The pinion of a crane's lift runs in a flanged bearing cartridge bolted to a welded housing. Its open end needs a cover through which the drive coupling passes. Datum is the cartridge's end face, 285 mm in diameter, with six 17.5 mm holes on a 250 mm circle; behind its 20 mm flange the housing has M16 threads in line. The bore is 140 mm, and the bearing's outer ring lies 5 mm below the face and wants 0.3 mm of end play. The coupling's sealing land is 120 mm in diameter and turns at 21 rpm. A standard shaft seal of 120 x 150 x 12 keeps the grease in and the scale dust out. Twenty-four a year.

Six bolts can hold both cover and cartridge, since the housing's threads line up with the cartridge's holes. The cover therefore repeats the 285 mm flange and the 17.5 mm holes on 250 mm, and needs no threads of its own.

A 139.94 mm spigot reaches 4.7 mm into the bore. It centres the seal on the shaft and leaves the ring its 0.3 mm.

The flange is 20 mm thick because the seal sinks into it: a 150 mm seat, 13 mm deep, holds the 12 mm seal below the surface, and 7 mm of the flange stays behind it. The bore is 126 mm there, 3 mm clear of the coupling all round.

C45 is turned, so that spigot and seal seat run true to each other, then drilled and painted. Spigot, seal seat and the face toward the cartridge are masked and stay bare, since the spigot has only 0.03 mm of play all round. A 1 mm chamfer leads the seal in.

The part in CadQuery (millimetres):

```python
"""Cartridge cover. z runs along the shaft and out of the housing; the cartridge's end face lies at z = 310."""

import cadquery as cq

CLEAR = {6: 6.6, 8: 9, 10: 11, 12: 13.5, 16: 17.5, 20: 22, 24: 26, 30: 32}  # ISO 273, medium, except M30
LEAD = 1
SLIP = 0.06
FLOAT = 0.3  # end play of outer rings
HOUSING = 580
LIFT_BEARING_D, LIFT_BEARING_W, LIFT_BEARING_U = 140, 33, (135, 272)  # 22216
CARTRIDGE_FLANGE_D, CARTRIDGE_FLANGE_W = 285, 20
BOLT_PCD, BOLT_COUNT, BOLT_THREAD = 250, 6, 16
LIP_SEAL_D, LIP_SEAL_W = 150, 12
HUB_U = LIFT_BEARING_U[1] + LIFT_BEARING_W


def contour(steps):
    """Radius and z round a turned section, from its corners: (diameter, z) or (diameter, z, chamfer)."""
    corners, points = [cq.Vector(s[0] / 2, s[1]) for s in steps], []
    for k, (step, corner) in enumerate(zip(steps, corners)):
        beside = (corners[k - 1], corners[(k + 1) % len(steps)])
        points += [corner + (other - corner).normalized() * step[2] for other in beside] if len(step) > 2 else [corner]
    return [(p.x, p.y) for p in points]


COVER_U = HOUSING / 2 + CARTRIDGE_FLANGE_W
COVER_FACE, RING_CLEAR = COVER_U + CARTRIDGE_FLANGE_W, LIFT_BEARING_D - 14
CARTRIDGE_COVER_STEPS = [(RING_CLEAR, HUB_U + FLOAT, 0.5), (LIFT_BEARING_D - SLIP, HUB_U + FLOAT, LEAD), (LIFT_BEARING_D - SLIP, COVER_U), (CARTRIDGE_FLANGE_D, COVER_U, LEAD),
                         (CARTRIDGE_FLANGE_D, COVER_FACE, 2), (LIP_SEAL_D, COVER_FACE, LEAD), (LIP_SEAL_D, COVER_FACE - LIP_SEAL_W - 1), (RING_CLEAR, COVER_FACE - LIP_SEAL_W - 1)]

result = (
    cq.Workplane("XZ")
    .polyline(contour(CARTRIDGE_COVER_STEPS))
    .close()
    .revolve(360, (0, 0, 0), (0, 1, 0))
    .faces(">Z")
    .workplane(origin=(0, 0, COVER_FACE))
    .polarArray(BOLT_PCD / 2, 180 / BOLT_COUNT, 360, BOLT_COUNT)
    .hole(CLEAR[BOLT_THREAD])
)
```
